In a robot joint's brake, a pin stops a thin steel star, and the star must then slip on the motor shaft so that the gear survives. This part carries the star and is one of its two friction faces.

- Shaft end: 21.96 mm, with a flat 10.28 mm from the axis, above a 25 mm shoulder.
- Shoulder: 0.3 mm above the base plate. The pin's axis is 3.5 mm above that plate.
- Star: hardened, 1 mm thick; its ring has a 28 mm bore and is 34 mm outside.
- A washer on the star's other side is pressed down with 234 N.
- Slip torque wanted: about 1.45 N m over both faces.
- Runs dry, in a closed housing.
- 120 a year.

Bronze against hardened steel slips evenly and doesn't seize, at a friction of about 0.2. Two faces at a mean radius of 15.5 mm then give 234 x 0.2 x 2 x 15.5 = 1,450 N mm. The face matches the star's ring, 28 to 34 mm, and bears only 0.8 MPa.

The flange is 2.5 mm high. That puts the star's middle 3.3 mm above the plate, close to the pin's axis.

A 27.8 mm spigot centres the star. It is 0.8 mm high, less than the star's thickness, so the washer presses on the star and not on the spigot.

The piece is turned from bar. Its 22.1 mm bore is then milled with a flat, which makes it turn with the shaft while it still slides on by hand.

CAD program (CadQuery, mm):

```python
"""Large clutch hub. z = 0 is its underside, which stands on the shaft's shoulder, 0.3 mm above the base plate."""

import math
import cadquery as cq

tail_d = 22
FLAT_DEPTH = 0.7


def flatted_bore(d, z0, z1, play=0.0):
    """A bore for a shaft with one flat toward +X."""
    r = d / 2 + play
    flat = d / 2 - FLAT_DEPTH + play
    h = math.sqrt(r**2 - flat**2)
    return (
        cq.Workplane("XY", origin=(0, 0, z0))
        .moveTo(flat, -h)
        .lineTo(flat, h)
        .threePointArc((-r, 0), (flat, -h))
        .close()
        .extrude(z1 - z0)
    )


bore, d, thick = 28, 34, 1
face = 2.5

hub = (
    cq.Workplane("XY")
    .circle(d / 2)
    .extrude(face)
    .faces(">Z")
    .workplane()
    .circle((bore - 0.2) / 2)
    .extrude(thick - 0.2)
    .cut(flatted_bore(tail_d, 0, face + thick, 0.05))
)

result = hub
```
